- Outer cover for sensors on one side of a ceiling vehicle. Datum: x from the vehicle's centreline, y from mid-length (front negative), z from its underside.
- Fixed to four M4 posts, 10 mm thick, that end at x 327: y ±210, z 177 and 650.
- The sensors fill x 223 to 311, down to z 168; their flat mounting ears reach down to z 155 at the side wall. A separate bumper closes the top from z 684.
- A sensor looks forward at x 262–313, z 325–435. A 10 mm lamp, its face at y −201.5, shines forward at x 303, z 179.
- Acrylic panes 2 mm thick are glued in behind the forward sensor's window and behind a strip opening in the outer face at z 387.
- A scanner looks down at x 273–309, y −90 to 35. Two light beams go down at x 273, y −188 and x 300, y −172.
- Emergency stop at y 180, z 574: 22.5 mm panel hole, 40 mm head standing 21 mm from its panel, protected from chance knocks.
- Vehicle side wall at x 223; bay ends at y ±245.
- Outer face no further than x 345.
- 200 a year, cleanroom.

This is a large shell, about 490 × 544 mm and 106 mm deep. At 200 a year an injection mould that size would not pay, so it is vacuum formed in ABS and then routed.

The outer face lies at x 330: 3 mm of wall on the posts' ends. End walls and floor have 3° of draft to leave the tool, with 16 mm corners and an 8 mm lower edge so that the sheet does not thin sharply. The side toward the vehicle and the top stay open.

The stop button sits in a dish 21 mm deep, 80 mm wide at its mouth and 48 at its floor. In a dish 8 mm deep its head would stand 13 mm proud of the cover, open to knocks. At 21 mm the head lies flush, and at the mouth 20 mm stay free all round it, so a hand still reaches it. The button's body, 48 mm deep, ends 38 mm short of the side wall. The sensors end at z 448, below the dish, which begins at z 534.

Windows, slots and the scanner's hatch are routed from front, outside and below. The outer face also has a 236 × 40 mm strip opening, and the floor a third small eye.

The lamp's slot is centred on the lamp, at x 303, and runs from x 297 to 309; the lamp takes x 298 to 308. Centred on x 299, the slot would end at x 305 and cut 3 mm off it.

A front lower post at z 177 would cover z 172 to 182 right before the lamp, which is 8 mm of its 10 mm height. The side wall's designer is therefore asked to move that post, with its hole in the wall, 73 mm up to z 250, where it stands clear of the sensors. The cover's hole is drawn there; the other three posts stay.

The part in CadQuery (millimetres).

```python
"""Bulge cover."""

from math import cos, radians, tan
import cadquery as cq

NOSE_X = 120
NOSE_Y = 425
BAY_Y = 245
FLANK = 30
BODY_X = NOSE_X + (NOSE_Y - BAY_Y) * tan(radians(FLANK))
SHELL, DRAFT, SHELL_R = 3, 3, 8
COVER_H = 683
TOP_H = 900
WINDOW_R = 5
BULGE_X, BULGE_H, BULGE_R = 330, 139, 16
BULGE_WINDOW, BULGE_SLOT, BULGE_STRIP = (262, 313, 325, 435), (303, 177, 12, 30), (387, 236, 40)
BULGE_EYES, BULGE_HATCH = [(273, -188, 18, 34), (300, -172, 18, 34), (303, 117, 12, 24)], (273, 309, -90, 35)
BULGE_POSTS = [(-210, 250), (-210, 650), (210, 177), (210, 650)]  # the front lower one stands above the lamp
STOP_AT, STOP_DISH, PANEL_HOLE = (180, 574), (80, 48, 21), 22.5  # the button's head lies flush; IEC 60947-5-1 panel hole


def bulge_body(inset, rim=BODY_X, top=COVER_H):
    """The side bulge as a solid, drafted toward +x and inset from its outer face."""
    wall = inset / cos(radians(DRAFT))
    half = lambda x: BAY_Y - 1 - (x - BODY_X) * tan(radians(DRAFT)) - wall
    sole = lambda x: BULGE_H + (x - BODY_X) * tan(radians(DRAFT)) + wall
    front = BULGE_X - inset
    above_sole = (
        cq.Workplane("XZ")
        .polyline([(0, sole(0)), (400, sole(400)), (400, TOP_H), (0, TOP_H)])
        .close()
        .extrude(300, both=True)
    )
    body = (
        cq.Workplane("XY")
        .polyline([(rim, -half(rim)), (front, -half(front)), (front, half(front)), (rim, half(rim))])
        .close()
        .extrude(top)
        .edges("|Z")
        .edges(">X")
        .fillet(BULGE_R - inset)
        .intersect(above_sole)
    )
    body = body.faces("<Z").edges("not <X").fillet(SHELL_R - inset)
    mouth, floor, depth = STOP_DISH
    dish = cq.Solid.makeCone(
        (mouth + (mouth - floor) / depth + inset) / 2,
        (floor + inset) / 2,
        depth + 1,
        cq.Vector(front + 1, *STOP_AT),
        cq.Vector(-1, 0, 0),
    )
    return body.cut(cq.Workplane(obj=dish))


cover = bulge_body(0).cut(bulge_body(SHELL, BODY_X - 1, COVER_H + 1))

x0, x1, z0, z1 = BULGE_WINDOW
cover = cover.cut(
    cq.Workplane("XZ", origin=((x0 + x1) / 2, -BAY_Y, (z0 + z1) / 2))
    .rect(x1 - x0, z1 - z0)
    .extrude(-20)
    .edges("|Y")
    .fillet(WINDOW_R)
)

x, z, width, height = BULGE_SLOT
cover = cover.cut(
    cq.Workplane("XZ", origin=(x, -BAY_Y, z))
    .rect(width, height)
    .extrude(-20)
    .edges("|Y")
    .fillet(width / 2 - 0.05)
)

z, width, height = BULGE_STRIP
cover = cover.cut(
    cq.Workplane("YZ", origin=(BULGE_X, 0, z))
    .rect(width, height)
    .extrude(-5)
    .edges("|X")
    .fillet(height / 2 - 0.05)
)

x0, x1, y0, y1 = BULGE_HATCH
cover = cover.cut(
    cq.Workplane("XY", origin=((x0 + x1) / 2, (y0 + y1) / 2, BULGE_H))
    .rect(x1 - x0, y1 - y0)
    .extrude(15)
    .edges("|Z")
    .fillet(WINDOW_R)
)

for x, y, width, length in BULGE_EYES:
    cover = cover.cut(
        cq.Workplane("XY", origin=(x, y, BULGE_H))
        .rect(width, length)
        .extrude(15)
        .edges("|Z")
        .fillet(width / 2 - 0.05)
    )

front = cq.Workplane("YZ", origin=(BULGE_X, 0, 0))
cover = cover.cut(front.pushPoints([STOP_AT]).circle(PANEL_HOLE / 2).extrude(-(STOP_DISH[2] + SHELL + 1)))
cover = cover.cut(
    cq.Workplane("YZ", origin=(BULGE_X, 0, 0)).pushPoints(BULGE_POSTS).circle(5 / 2).extrude(-5)
)

result = cover
```
